Pupils wire a toy's motor without solder: the bare 0.5 mm end of each lead goes through the eye of a motor tag and is wound once round it. Something has to keep that winding shut and stop the free lead from bending at its bare end. The tag is 2 mm wide, 0.4 mm thick and stands 4.5 mm out of the motor, and the lead leaves in line with it, 1.3 mm thick over its insulation. It is put on and taken off by hand, because the leads may have to be swapped, and both tags need one, so 10,000 a year.

An elastic tube closes the winding and grips the lead with no fastener. Silicone stretches far enough and comes off again undamaged, so the leads can be swapped. It is stock sleeving, cut to length.

The bore is 1.2 mm. That is smaller than the 1.3 mm lead, so the sleeve holds on the insulation as well as on the tag. Over tag and wire it has to stretch to about twice its girth, which silicone takes. The outside is 3 mm.

At 14 mm long it covers the 4.5 mm tag and another 9.5 mm of lead. The bending of the free lead then happens on insulated wire, away from the bare strands. The sleeve also insulates the joint.

The model, in CadQuery:

```python
"""Sleeve."""

import cadquery as cq

SLEEVE_D, SLEEVE_BORE, SLEEVE_L = 3, 1.2, 14  # drawn unstretched
outside = SLEEVE_D
bore = SLEEVE_BORE
length = SLEEVE_L

result = (
    cq.Workplane("XY")
    .circle(outside / 2)
    .circle(bore / 2)
    .extrude(length)
)
```
